Inside a strut channel we need a sliding nut that holds a plate up against the channel's lips. Set height 0 at the underside of the lips, and measure sideways from the middle of the mouth.

The channel is 36.3 mm wide inside, with 38.8 mm of headroom. Its lips stand up on either side of the 22.2 mm mouth, from 11.1 to 13.6 mm out, and end at height 7.0. Outside them a curl joins the walls, its floor at height 2.5.

The plate is 3 mm thick and 114.3 mm long, with its top at height 0. Two 3/8-16 bolts, 19 mm long and 85.7 mm apart, come up through it and pull 13.6 kN each. The plate cannot span the lips alone under that pull, yet the lips must be gripped first. Lip height varies by 0.3 mm.

Dry indoor use, 6,000 a year.

One bar carries both threads, so nothing needs lining up overhead. It is S235 flat bar, 34.9 mm wide, which leaves 0.7 mm to each wall, and it is as long as the plate.

Two grooves sit over the lips, 4.6 mm wide at 24.7 mm centres, with about 1 mm free on each side of a lip. They are 6.3 mm deep against lips 7.0 high, so the tongue between them stops 0.7 mm above the plate. The lips are therefore gripped first, even when they are 0.3 mm low. Then the plate bends up and rests on the tongue.

Outside the grooves, the edges would foul the curl at height 2.5. Rebates 3.5 mm deep lift them to 4.2.

The bar is 12.7 mm thick, eight pitches of thread, which suits a soft steel. The bolts reach 15.3 mm past the gap, so they fill it. Every groove runs straight through, so the sawn bar is milled, drilled and tapped in one set-up.

The part in CadQuery (millimetres):

```python
"""Channel nut. Bar along y, its tongue on z = 0, tapped for both bolts."""

import cadquery as cq

INCH = 25.4
STRUT_WALL = 2.5
STRUT_MOUTH = 22.2
LIP_HEIGHT = 7
BOLT_D = 3 / 8 * INCH
PLATE_LENGTH = 4.5 * INCH
BOLT_SPACING = 3.375 * INCH
BAR_WIDTH = 1.375 * INCH
BAR_T = INCH / 2
TONGUE_GAP = 0.7  # the plate grips the lips first, and seats on the tongue at full torque
GROOVE_WIDTH = 4.6
GROOVE_DEPTH = LIP_HEIGHT - TONGUE_GAP
GROOVE_SPACING = STRUT_MOUTH + STRUT_WALL
REBATE_DEPTH = 3.5  # clears the curl of the lips

rebate = (BAR_WIDTH - GROOVE_SPACING) / 2
rebates = (
    cq.Workplane("XY")
    .rarray(BAR_WIDTH - rebate, 1, 2, 1)
    .rect(rebate, PLATE_LENGTH)
    .extrude(REBATE_DEPTH)
)
grooves = (
    cq.Workplane("XY")
    .rarray(GROOVE_SPACING, 1, 2, 1)
    .rect(GROOVE_WIDTH, PLATE_LENGTH)
    .extrude(GROOVE_DEPTH)
)
bar = (
    cq.Workplane("XY")
    .box(BAR_WIDTH, PLATE_LENGTH, BAR_T, centered=(True, True, False))
    .cut(rebates)
    .cut(grooves)
    .faces(">Z")
    .workplane(origin=(0, 0, 0))
    .rarray(1, BOLT_SPACING, 1, 2)
    .hole(BOLT_D)
)

result = bar
```
